Where four leads leave a small motor, this part clamps them to a joint board, covers their soldered ends and closes the opening in the housing. The board's face is the datum, and heights are taken from the motor's axis. The leads are 0.9 mm thick, 2.5 mm apart, and end on 1.2 mm pads centred at 7.35 mm; the joints will be potted. The board ends at 9.2 mm, and from there a plastic tab, level with its face, backs the leads out to 10 mm. Two 0.8 mm plastic pegs at 8.85 mm, 2.5 mm either side of centre, come through to be formed into 1.4 mm heads. A flange closes the space 2.0 mm in front of the board. The housing's slot is 9.96 mm wide at its outside, at 10 mm, next to the flange; it widens by 2 degrees a side toward the board, and flares inward by 30 degrees a side for 1.1 mm; a boss 12.9 mm across stands on the axis. Pulls on the leads must not reach the joints. 100,000 a year are needed, for indoor use.

Open grooves let the guide drop over leads that are already soldered, and they also let a simple two-part mould form it in PA6 V0. Each groove is 0.9 mm wide but only 0.8 mm deep, so the lead is squeezed by 0.1 mm. Two ribs across it bite into the insulation and take the pull.

Over each joint the groove widens to a pocket of 1.7 mm, 1.1 mm deep, for the epoxy. That leaves a 0.85 mm roof in a guide 1.95 mm thick, which fits under the flange with 0.05 mm to spare. The top is a dovetail with 0.08 mm of play a side, so the leads can't pull it outward. Below it an apron 10.6 mm wide reaches down to 5.6 mm, hollowed to 13.2 mm diameter to clear the boss. The peg holes are 0.9 mm, with seats 0.55 mm deep that sink the formed heads.

CAD program (CadQuery, mm):

```python
"""Lead guide. Laid over the soldered leads: it clamps them to board and tab, and its apron covers their joints. Its clamping face is z = 0."""

from math import radians, tan
import cadquery as cq

FRAME = 20
EDGE, LEAD_IN = 0.2, 0.3
FLANGE_T = 3
STACK_Y = 8
BELL_L = STACK_Y - FLANGE_T
INNER_DRAFT = 2
FRONT_RIM_H = 2.2
BOARD_T = 0.8
PAD, PAD_Z = 1.2, 7.35  # for the leads, above the axis
LEAD_D, LEAD_PITCH = 0.9, 2.5
LEAD_X = [(k - 1.5) * LEAD_PITCH for k in range(4)]
GUIDE_W = 9.8
GUIDE_H = 1.1
GUIDE_LEAN = 30
TAB_H = FRONT_RIM_H + BOARD_T
GUIDE_L = BELL_L - TAB_H - 0.05  # the flange keeps it shut
GROOVE_DEPTH, BARB, BARB_Z = 0.8, 0.15, (8.7, 9.6)  # two ribs in each open groove bite into the insulation
POCKET_W, POCKET_DEPTH = 1.7, 1.1  # over each joint, filled with epoxy
APRON_W, APRON_BORE, APRON_FOOT = 10.6, 13.2, 5.6
PEG_Z = 8.85
PEG_HOLE = 0.9
STAKE_SEAT_D = 1.5
STAKE_SEAT_DEPTH = 0.55


def dovetail(start, end):
    """The lead exit between two distances in front of the stator's end, which lies TAB_H (3 mm) behind the clamping face; it is widest toward the stator."""
    lean = tan(radians(GUIDE_LEAN))

    def outline(z):
        draft = (BELL_L - z) * tan(radians(INNER_DRAFT))
        heights = (FRAME / 2 - GUIDE_H, FRAME / 2)
        side = [(GUIDE_W / 2 + draft + (FRAME / 2 - y) * lean, y) for y in heights]
        return side + [(-x, y) for x, y in reversed(side)]

    return (
        cq.Workplane("XY", origin=(0, 0, start))
        .polyline(outline(start)).close()
        .workplane(offset=end - start)
        .polyline(outline(end)).close()
        .loft(combine=True)
    )


guide = (
    dovetail(TAB_H, TAB_H + GUIDE_L)
    .translate((0, 0, -TAB_H))
    .faces(">Z").edges("not |X").chamfer(LEAD_IN)
)

apron = (
    cq.Workplane("XY", origin=(0, APRON_FOOT, 0))
    .box(APRON_W, FRAME / 2 - GUIDE_H - APRON_FOOT, GUIDE_L, centered=(True, False, False))
    .cut(cq.Workplane("XY").circle(APRON_BORE / 2).extrude(GUIDE_L))
)
guide = guide.union(apron)

leads = cq.Workplane("XY").pushPoints([(x, 0) for x in LEAD_X])
grooves = leads.box(LEAD_D, FRAME / 2, GROOVE_DEPTH, centered=(True, False, False), combine=False)
pockets = leads.box(POCKET_W, PAD_Z + PAD / 2 + EDGE, POCKET_DEPTH, centered=(True, False, False), combine=False)
for tool in grooves.vals() + pockets.vals():
    guide = guide.cut(cq.Workplane(obj=tool))

for x in LEAD_X:
    ribs = (
        cq.Workplane("YZ", origin=(x - LEAD_D / 2, 0, 0))
        .pushPoints([(y, GROOVE_DEPTH) for y in BARB_Z])
        .circle(BARB)
        .extrude(LEAD_D)
    )
    guide = guide.union(ribs)

result = (
    guide.copyWorkplane(cq.Workplane("XY", origin=(0, 0, GUIDE_L)))
    .pushPoints([(-LEAD_PITCH, PEG_Z), (LEAD_PITCH, PEG_Z)])
    .cboreHole(PEG_HOLE, STAKE_SEAT_D, STAKE_SEAT_DEPTH)
)
```
